When a warehouse vehicle raises its turntable, a hand can reach the gear ring and its pinion. This part must shut them in. It rides on the lift carriage and does not turn.

Origin: the turntable's axis on the carriage's flat top.
- Gear ring: 305 mm over the teeth, which lie between z = 3 and 21. Its turning body, 292 mm across, continues up to the table.
- Pinion: 55 mm over the teeth, 175 mm from the axis at 127° (x = -105.3, y = 139.8), its highest point at z = 26.5.
- The table's underside is at z = 51.9.
- Four fixed posts with 28 mm washers pass through the carriage at (±168, ±66).
- M4 threads in the carriage: (-105.3, 179.8), (-145.3, 139.8), and on a radius of 165 mm at 35°, 215° and 325°.
- No finger may enter; a hand may lean on it.
- 200 a year, with little money for tools.

The shape is a shallow pan with one bulge, and 200 a year will not pay for an injection mould. I vacuum-form it in 2 mm ABS over a single form and rout the edge and openings.

Forming needs draft, so the walls lean in by 3° and the corners are round. The wall starts at radius 156 mm round the ring and 31 mm round the pinion. At the height of the teeth that still leaves over 2 mm. The roof is 29 mm high inside, 2.5 mm above the pinion's highest point.

The turning body must come out through the roof. The hole is 298 mm across, a gap of 3 mm, too narrow for a finger.

A full flange would run towards the posts, whose washers come within 166.5 mm of the axis. So I trim it back to the wall and leave only five ears, 14 mm wide, at the threads. Fillets of 4 mm where they meet the wall keep cracks from starting.

The model, in FreeCAD:

```python
"""Pinion guard. Shuts in the pinion and all the ring's teeth, which a hand could reach while the plate is raised."""

import math
import FreeCAD as App
import Part
from FreeCAD import Vector

CLEAR = {3: 3.4, 4: 4.5, 5: 5.5, 6: 6.6, 8: 9.0}  # ISO 273 medium
DRAFT = 3
SPACER_R = (126, 146)
MODULE = 2.5
PINION_Z = 20
RING_Z = 120
TURN_ANGLE = 127  # where the pinion stands on the ring
TURN_R = MODULE * (PINION_Z + RING_Z) / 2
TURN_AT = Vector(TURN_R * math.cos(math.radians(TURN_ANGLE)), TURN_R * math.sin(math.radians(TURN_ANGLE)), 0)
GUARD_R, GUARD_EAR_R, GUARD_EARS, GUARD_WALL, GUARD_H = 31, 40, (90, 180), 2, 31  # round the pinion
SHROUD_R, SHROUD_GAP, SHROUD_EAR_R, SHROUD_EARS = 156, 3, 165, (35, 215, 325)  # round the gear ring
GUARD_BLEND, GUARD_EAR_W, GUARD_EAR_BLEND = 10, 14, 4


def polar(r, angle, centre=Vector(0, 0, 0)):
    return centre + Vector(r * math.cos(math.radians(angle)), r * math.sin(math.radians(angle)), 0)


def drilled(shape, places, d, deep):
    return shape.cut([Part.makeCylinder(d / 2, deep, p) for p in places])


GUARD_SCREWS = [*[polar(GUARD_EAR_R, a, TURN_AT) for a in GUARD_EARS], *[polar(SHROUD_EAR_R, a) for a in SHROUD_EARS]]


def guard_plan(grow):
    shroud_r, guard_r, blend_r = SHROUD_R + grow, GUARD_R + grow, GUARD_BLEND - grow
    # the blends' centres stay put, however much the plan grows
    a, b = SHROUD_R + GUARD_BLEND, GUARD_R + GUARD_BLEND
    spread = math.degrees(math.acos((TURN_R**2 + a**2 - b**2) / (2 * TURN_R * a)))
    ends = []
    for angle in (TURN_ANGLE - spread, TURN_ANGLE + spread):
        centre = polar(a, angle)
        to_ring = polar(-1, angle)
        to_pinion = (TURN_AT - centre) * (1 / b)
        middle = to_ring + to_pinion
        middle = middle * (blend_r / middle.Length)
        ends.append((centre + to_ring * blend_r, centre + middle, centre + to_pinion * blend_r))
    (ring_1, mid_1, pinion_1), (ring_2, mid_2, pinion_2) = ends
    return Part.Wire([
        Part.Arc(ring_2, polar(shroud_r, TURN_ANGLE + 180), ring_1).toShape(),
        Part.Arc(ring_1, mid_1, pinion_1).toShape(),
        Part.Arc(pinion_1, polar(guard_r, TURN_ANGLE, TURN_AT), pinion_2).toShape(),
        Part.Arc(pinion_2, mid_2, ring_2).toShape(),
    ])


def guard_form(grow):
    """The guard on its flange as one solid, or with grow = 0 the room under it."""
    height = GUARD_H - GUARD_WALL + grow
    top = guard_plan(grow - height * math.tan(math.radians(DRAFT))).translated(Vector(0, 0, height))
    form = Part.makeLoft([guard_plan(grow), top], True, True)
    form = form.makeFillet(GUARD_WALL + grow, [e for e in form.Edges if e.BoundBox.ZMin > height - 0.01])
    side = 3 * SHROUD_R
    form = form.fuse(Part.makeBox(side, side, 20, Vector(-side / 2, -side / 2, grow - 20))).removeSplitter()
    foot = [e for e in form.Edges if abs(e.CenterOfMass.z - grow) < 0.01 and isinstance(e.Curve, Part.Circle)]
    return form.makeFillet(2 * GUARD_WALL - grow, foot)


def guard_trim():
    """The flange is trimmed back to the wall, but for an ear at each screw."""
    reach, half = SHROUD_EAR_R - SHROUD_R, GUARD_EAR_W / 2
    up = Vector(0, 0, GUARD_H)
    ears = []
    for point, angle in zip(GUARD_SCREWS, GUARD_EARS + SHROUD_EARS):
        a, b = Vector(-reach, -half, 0), Vector(0, -half, 0)
        c, d = Vector(0, half, 0), Vector(-reach, half, 0)
        ear = Part.Face(Part.Wire([
            Part.LineSegment(a, b).toShape(),
            Part.Arc(b, Vector(half, 0, 0), c).toShape(),
            Part.LineSegment(c, d).toShape(),
            Part.LineSegment(d, a).toShape(),
        ])).extrude(up)
        ear.Placement = App.Placement(point, App.Rotation(Vector(0, 0, 1), angle))
        ears.append(ear)
    trim = Part.Face(guard_plan(GUARD_WALL)).extrude(up).multiFuse(ears).removeSplitter()

    # upright edges where the ears' sides meet the wall
    corners = []
    for e in trim.Edges:
        if e.BoundBox.ZLength > GUARD_H / 2:
            x, y = e.CenterOfMass.x, e.CenterOfMass.y
            if any(half + 1 < math.hypot(x - p.x, y - p.y) < GUARD_EAR_W for p in GUARD_SCREWS):
                corners.append(e)
    return trim.makeFillet(GUARD_EAR_BLEND, corners)


outside, inside, trim = guard_form(GUARD_WALL), guard_form(0), guard_trim()
guard = trim.common(outside).cut(inside)
guard = guard.cut(Part.makeCylinder(SPACER_R[1] + SHROUD_GAP, GUARD_H + 2, Vector(0, 0, -1)))
guard = drilled(guard, GUARD_SCREWS, CLEAR[4], GUARD_WALL)

result = guard.removeSplitter()
Part.show(result)
```
